A cycloidal reducer has a ring of forty loose pins, against which two lobed discs roll. Each pin lies in a groove of the case and may turn there.

- Groove: round, 6.004 mm across, its floor 69 mm from the main axis; the pin's centre belongs on a 66 mm radius.
- Length: the room between two flat rings is 22 mm; the pin must stay free endways.
- The discs lie side by side and share the pin's length.
- Load: each disc carries 206 N m at rated torque, 1,000 in a stop, acting on a 50 mm pitch radius with 39 lobes. The hardest pressed pin takes about 0.4 kN, or 2 kN in a stop.
- The fitter must be able to correct the mesh by a few thousandths of a millimetre either way.
- Runs in grease; 480,000 a year.

Nearly half a million plain pins a year call for wire. Each is cropped and squared in one blow, hardened through, then ground centreless and on both ends. Bearing steel 100Cr6 suits a part that is all rolling surface.

The diameter is 6 mm, the middle of five grades 0.002 apart. The top grade, 6.004, just fills the groove. The fitter picks one grade for a whole unit, which takes up the spread of case and discs without machining either again.

The length is 21.9, so the pin has 0.1 of end play in its 22 mm room and cannot be clamped between the rings. The ends have a 0.3 radius. It leads the pin into the groove and takes little from the line of contact. Both ends are alike, so the pin goes in either way round.

CAD program (CadQuery, mm):

```python
"""Ring pin, drawn on its own axis, not the main axis; one end lies on z = 0."""

import cadquery as cq

PIN_D = 6  # the middle one of five grades 0.002 apart, from which the fitter sets the mesh
PIN_EDGE = 0.3
MESH_FRONT, MESH_REAR = 32, 54  # faces of the two flat rings, from the unit's output face; pins and discs lie between them
MESH_W = MESH_REAR - MESH_FRONT
END_PLAY = 0.1  # of pins and discs
PIN_L = MESH_W - END_PLAY

pin = (
    cq.Workplane("XY")
    .circle(PIN_D / 2)
    .extrude(PIN_L)
    .edges("%CIRCLE")
    .fillet(PIN_EDGE)
)

result = pin
```
